Job: join the rear edges of the two skins of a drone's centre wing, so that the wing resists twisting as a closed box.

Measured forward from the trailing edge and up from the wing's underside:

- The wing section is 820 mm long.
- The lower skin is flat, with its inner face at 0.5 mm.
- The upper skin rises forward at 13°. The skins' inner faces practically meet at the trailing edge.
- Plywood ribs, up to 137 mm apart, end 14 mm ahead of the edge.
- With one lift rotor at full thrust and its partner idle, the wing sees about 25 N m of twist. That is some 1.7 N of shear per millimetre of seam.
- Use is outdoors in dry weather, with three strips needed a year.

The ribs hold the skins only at intervals, so the seam between them needs a continuous filler. I saw it from spruce: the section is constant, and a straight strip needs no tool beyond a tilted saw blade.

Its front face is 14 mm from the trailing edge, against the rib tails, and 3.2 mm high. The top follows the upper skin's 13° slope. I stop the strip 5 mm short of the edge, where it is still 1.1 mm high; carried further it would run out to a feather that breaks in sawing.

That leaves 9 mm of glue width on each skin. At 1.7 N/mm the shear is 1.7/9 = 0.2 MPa, which is light for a wood joint. One uninterrupted 820 mm length also keeps the trailing edge straight between ribs.

CAD program (build123d, mm):

```python
"""Centre trailing strip."""

import math
from build123d import *

BOND = 0.1  # glue line
SKIN = 0.5
CHORD = 300
LOWER_NOSE = [(200, 10), 1, (7, 80), 1]  # straight lengths and (radius, angle) bends
UPPER_CURVE = [1, (7, 54), 1, (60, 22), 1, (240, 14), 1, (585, 13)]
TRAILING_STRIP = (5, 14)
CENTRE_SPAN = 820


def walk(start, heading, steps):
    """The places and headings along a skin's outer face; steps are straight lengths and (radius, angle) bends to the left."""
    nodes = [(Vector(start), heading)]
    for step in steps:
        at, heading = nodes[-1]
        radius, angle = step if isinstance(step, tuple) else (0, 0)
        length = 2 * radius * math.sin(math.radians(angle / 2)) if angle else step
        nodes.append((at + Vector(length, 0).rotate(Axis.Z, heading + angle / 2), heading + angle))
    return nodes


def lower_path(tail=0):
    return ((tail, 0), 0, [CHORD - tail - walk((0, 0), 0, LOWER_NOSE)[-1][0].X, *LOWER_NOSE])


def upper_path(tail=0):
    nose = walk(*lower_path())[-1][0]
    at, heading = walk(nose, 90, UPPER_CURVE)[-1]
    return (nose, 90, [*UPPER_CURVE, (tail - at.X) / math.cos(math.radians(heading))])


TRAILING_EDGE, TRAILING_HEADING = walk(*upper_path())[-1]
TRAILING_SLOPE = TRAILING_HEADING - 180


def roof(y):
    """The height of what is glued under the upper skin's straight rear part."""
    slope = math.radians(TRAILING_SLOPE)
    return TRAILING_EDGE.Y + y * math.tan(slope) - (SKIN + BOND / 2) / math.cos(slope)


def between_skins(foot, lean=0):
    """The lower and the upper end of a line from skin to skin, which leans aft."""
    lean, slope = (math.tan(math.radians(angle)) for angle in (lean, TRAILING_SLOPE))
    y = foot - lean * (roof(foot) - SKIN) / (1 + lean * slope)
    return [(foot, SKIN), (y, roof(y))]


def filler(rear, front):
    """The corners of the section between two such lines."""
    return [rear[0], *front, rear[1]]


TRAILING_SECTION = filler(*(between_skins(y) for y in TRAILING_STRIP))


def spanwise(sketch, span):
    """A section (y, z) drawn out along x, to both sides."""
    with BuildPart() as part:
        with BuildSketch(Plane.YZ):
            add(sketch)
        extrude(amount=span / 2, both=True)
    return part.part


corners = TRAILING_SECTION
span = CENTRE_SPAN

with BuildSketch() as sketch:
    Polygon(*corners, align=None)

result = spanwise(sketch.sketch, span)
```
